An elbow swivel needs a solid stop that ends its swing both ways. The stop belongs to the moving carrier, which has a bottom plate and an upright back plate. The back plate's inner face is 128 mm from the elbow axis, and it is 100 mm wide.

The fixed arm's web points at the axis and has a round rubber buffer on either side, 40 mm across. Each buffer's face is 32.5 mm from the web's mid-plane. Its centre is 107 mm from the axis and 27 mm above the bottom plate. The buffers must be met flat when the web stands 32 degrees to either side of the carrier's centreline.

The elbow housing turns inside, with a radius of 50 mm. A hard hit squeezes a buffer by 6 mm, at 2.3 kN/mm. We build 20 a year.

A hit brings 6 × 2.3 = 14 kN, so I want a solid block in the carrier's corner, welded to both plates. One block can serve both buffers if each end is cut to the angle at which the web arrives.

It is sawn from 50 × 40 flat bar in S355, with both ends mitred at 32 degrees. The long side, 83 mm, lies on the back plate; the short side is 33 mm and faces the axis, 38 mm clear of the housing.

Each mitred face is 47 mm wide and 50 high, so the 40 mm buffer lands wholly on it and isn't cut by an edge. Over the buffer's area the hit is about 11 MPa. Two saw cuts make the whole shape, and it needs no machining.

CAD program (build123d, mm):

```python
"""Stop pin. Welded into the carrier's corner; its two ends are mitred to lie flat on the elbow's buffers.

The origin is the block's middle, 108 mm from the elbow axis and 25 mm above the bottom plate; +Y points to the back plate and +Z up.
"""

from math import cos, radians, sin, tan
from build123d import *

ELBOW_SWING = 296
BUFFER_H = 20
WEB_T = 25
BACK_X = 128
STOP_PIN_W = 40
STOP_PIN_H = 50
STOP_PIN_R, STOP_SLANT = BACK_X - STOP_PIN_W / 2, 180 - ELBOW_SWING / 2
STOP_PIN_HALF = (STOP_PIN_R * sin(radians(STOP_SLANT)) - WEB_T / 2 - BUFFER_H) / cos(radians(STOP_SLANT))


def mirrored(half):
    """The corners of a right half, followed by those of the left."""
    return half + [(-c[0], *c[1:]) for c in reversed(half)]


mitre = STOP_PIN_W / 2 * tan(radians(STOP_SLANT))
with BuildPart() as part:
    with BuildSketch():
        Polygon(*mirrored([(STOP_PIN_HALF - mitre, -STOP_PIN_W / 2), (STOP_PIN_HALF + mitre, STOP_PIN_W / 2)]), align=None)
    extrude(amount=STOP_PIN_H / 2, both=True)

result = part.part
```
